A 24 V gear motor charges the springs of an indoor circuit breaker through one pair of spur gears; this part is the gear on the motor's shaft, takes 30 N m at 10 rpm and must give 60 N m at the wheel. Measured from the motor's mounting plate, the 12 mm shaft ends at 23 mm, where a crank sweeps past its end, and carries a key 4 mm wide from 3 to 21 mm, whose top is 7.5 mm from the axis. The wheel has 36 teeth of module 1.5 and 20 degrees, lies between 9 and 23 mm from the plate with its axis 40.5 mm away, and the gears must last 30 years at -25 to 40 °C; 2,000 a year are needed.

Doubling the torque against 36 teeth takes 18 teeth, on a 27 mm pitch circle. The tooth force is 30 / 0.0135 = 2.2 kN. Over 13 mm of the wheel's 14 mm width, with a form factor of 0.31, the tooth root sees 2,220 / (13 x 1.5 x 0.31) = 370 MPa. That calls for 42CrMo4. The teeth are hobbed, then nitrided, which hardens the flanks with so little distortion that they need no grinding.

A hub 8 mm long brings the length to 21 mm, so the whole key carries and 1 mm stays free at the plate. At 22 mm diameter the hub lies below the 23.25 mm root circle, and the hob runs out over it. An M4 set screw in the hub, opposite the keyway, stops the gear from creeping towards the crank. The toothed end stands at 22 mm, 1 mm clear of the crank's face: teeth as wide as the wheel's would end at 23 mm, flush with that face, and the crank would rub on them. The motor's shaft ends at 23 mm and would rub too, so its designer is asked to cut it back to 22 mm, which still leaves 1 mm beyond the key.

The keyway reaches 7.8 mm from the axis, 0.3 mm above the key, and leaves about 3.5 mm of steel under the teeth. Each tooth is 0.05 mm thinner than half the pitch, for running play.

The model, in FreeCAD:

```python
"""Motor pinion. z runs from the toothed end, 22 mm from the motor's plate, towards the plate."""

import FreeCAD as App
import Part
from FreeCAD import Vector
from math import acos, cos, degrees, pi, radians, sin, tan

MODULE = 1.5
BACKLASH = 0.05
PINION_TEETH = 18
GEAR_WIDE = 13  # 1 less than the wheel, to clear the crank


def polar(r, angle):
    return Vector(r * cos(radians(angle)), r * sin(radians(angle)), 0)


def arc(r, start, end):
    return Part.Arc(polar(r, start), polar(r, (start + end) / 2), polar(r, end)).toShape()


def gear(teeth):
    """Involute spur teeth of 20 degrees, the first on +x."""
    pitch = MODULE * teeth / 2
    base, root, tip = pitch * cos(radians(20)), pitch - 1.25 * MODULE, pitch + MODULE
    involute = lambda r: tan(acos(base / r)) - acos(base / r)
    half = lambda r: degrees((pi * MODULE - 2 * BACKLASH) / 4 / pitch + involute(pitch) - involute(max(r, base)))
    radii = [max(base, root) + (tip - max(base, root)) * k / 4 for k in range(5)]
    edges = []
    for a in (360 * k / teeth for k in range(teeth)):
        flanks = []
        for hand in (-1, 1):
            flank = []
            if base > root:
                foot = Part.LineSegment(polar(root, a + hand * half(root)), polar(base, a + hand * half(root)))
                flank.append(foot.toShape())
            curve = Part.BSplineCurve()
            curve.interpolate([polar(r, a + hand * half(r)) for r in radii])
            flank.append(curve.toShape())
            flanks.append(flank)
        edges += flanks[0]
        edges.append(arc(tip, a - half(tip), a + half(tip)))
        edges += reversed(flanks[1])
        edges.append(arc(root, a + half(root), a + 360 / teeth - half(root)))
    return Part.Face(Part.Wire(edges))


MOTOR_SHAFT = 12
KEY = (4, 7.8)
PINION_HUB = 22
PINION_LONG = GEAR_WIDE + 8
SET_SCREW_Z = GEAR_WIDE + 4


def make_motor_pinion():
    teeth = gear(PINION_TEETH).extrude(Vector(0, 0, GEAR_WIDE))
    hub = Part.makeCylinder(PINION_HUB / 2, PINION_LONG - GEAR_WIDE, Vector(0, 0, GEAR_WIDE))
    p = teeth.fuse(hub).removeSplitter()
    p = p.cut(Part.makeCylinder(MOTOR_SHAFT / 2, PINION_LONG))
    p = p.cut(Part.makeBox(KEY[1], KEY[0], PINION_LONG, Vector(0, -KEY[0] / 2, 0)))
    p = p.cut(Part.makeCylinder(2, PINION_HUB, Vector(-PINION_HUB, 0, SET_SCREW_Z), Vector(1, 0, 0)))
    return p


result = make_motor_pinion()
Part.show(result)
```
